- Ties together the two shoulder plates in a robot's chest, at their back edges, and carries a small circuit board. Datum: the middle of the chest's back.
- Each shoulder plate is 14 mm thick and 96 mm high, centred 90 mm to the side. Its edge has M4 threads, 9 mm deep, 24 mm above and below the datum.
- The board, 70 × 56 mm, is centred 12 mm above the datum and stands on 6 mm spacers. Its M3 holes are 62 × 48 mm apart. Leads leave its lower edge and go forward into the chest.
- A deck also joins the shoulders at the top.
- Each arm can rock its shoulder with 45 N m.
- Three a year, inside a closed shell.

A flat plate in 6061-T6 is stiff in its own plane, which is the way an arm held out sideways rocks its shoulder. It measures 194 × 88 mm and is 4 mm thick, so it stays within the shoulder plates' height.

If it had to take the 45 N m without the deck, the two screws at a shoulder, 48 mm apart, would see 940 N each, which an M4 carries in shear. Two windows of 30 × 60 mm save 38 g. The 14 mm strips above and below them then pull with 45 N m / 74 mm = 610 N, or 11 MPa.

The board's four M3 threads are tapped into the plate. A slot of 70 × 16 mm starts 5 mm below the board's edge, where its leads turn forward into the chest. Laser cutting makes the outline and openings; drilling and tapping follow.

The model, in build123d:

```python
"""Chest back."""

from collections import namedtuple
from build123d import *

PITCH = {2: 0.4, 2.5: 0.45, 3: 0.5, 4: 0.7, 5: 0.8, 6: 1.0, 8: 1.25}
CLEARANCE = {2: 2.4, 2.5: 2.9, 3: 3.4, 4: 4.5, 5: 5.5, 6: 6.6, 8: 9}
COUNTERBORE = {2: 4.5, 2.5: 5, 3: 6.2, 4: 8, 5: 9.5, 6: 11, 8: 15}
UP = (0, 0, 1)
DOWN = (0, 0, -1)
SHOULDER_Y = 111
SHOULDER_PLATE = (57, 48, 14, 28)
BACK_T = 4
BACK_BOLT_Z = 24
HUB_HOLES = (31, 24)
HUB_Z = 12
Bore = namedtuple("Bore", "at along d depth thread tapped head sunk blind", defaults=(0, 0, None, 0, False))


def clear(at, along, m, depth, head=0):
    """A screw's clearance hole; head: how deep it is counterbored."""
    return Bore(tuple(at), tuple(along), CLEARANCE[m], depth, head=(COUNTERBORE[m], head) if head else None)


def tapped(at, along, m, depth, blind=True, fine=None):
    """A tapped hole; a blind one is drilled two pitches deeper. fine: its pitch, if not the coarse one."""
    return Bore(tuple(at), tuple(along), round(m - (fine or PITCH[m]), 2), depth + 2 * PITCH[m] * blind, m, depth, blind=blind)


def drill(bores):
    """Takes the holes out of the part that is being built."""
    cutters = []
    for b in bores:
        r = (b.thread or b.d) / 2
        side = [(b.head[0] / 2, 0), (b.head[0] / 2, b.head[1]), (r, b.head[1])] if b.head else [(b.sunk / 2, 0), (r, b.sunk / 2 - r)] if b.sunk else [(r, 0)]
        side += [(r, b.tapped), (b.d / 2, b.tapped), (b.d / 2, b.depth), (0, b.depth + 0.18 * b.d)] if b.blind else [(r, b.depth), (0, b.depth)]
        half = Face(Wire.make_polygon([(u, 0, v) for u, v in [(0, 0), *side]]))
        cutters.append(Plane(b.at, z_dir=b.along) * Solid.revolve(half, 360, Axis.Z))
    if cutters:
        add(cutters, mode=Mode.SUBTRACT)


def plate(face, thickness, bores=()):
    """A flat piece on z = 0, drilled."""
    with BuildPart() as piece:
        extrude(face, amount=thickness, dir=UP)
        drill(bores)
    return piece.part


def hub_holes(x=0.0, y=0.0, z=0.0):
    return [(x + sx * HUB_HOLES[0], y + sy * HUB_HOLES[1], z) for sx in (-1, 1) for sy in (-1, 1)]


def chest_back_plan():
    """Ties the shoulder plates together; x runs across the chest."""
    y = SHOULDER_Y - sum(SHOULDER_PLATE[2:]) / 2
    with BuildSketch() as face:
        RectangleRounded(2 * y + 14, 2 * SHOULDER_PLATE[1] - 8, 4)
        with Locations((-60, 0), (60, 0)):
            RectangleRounded(30, 60, 8, mode=Mode.SUBTRACT)
        with Locations((0, -29)):
            SlotOverall(70, 16, mode=Mode.SUBTRACT)
    return face.sketch, BACK_T, [*(clear((sx * y, sy * BACK_BOLT_Z, BACK_T), DOWN, 4, BACK_T) for sx in (-1, 1) for sy in (-1, 1)), *(tapped(p, DOWN, 3, BACK_T, False) for p in hub_holes(0, HUB_Z, BACK_T))]


result = plate(*chest_back_plan())
```
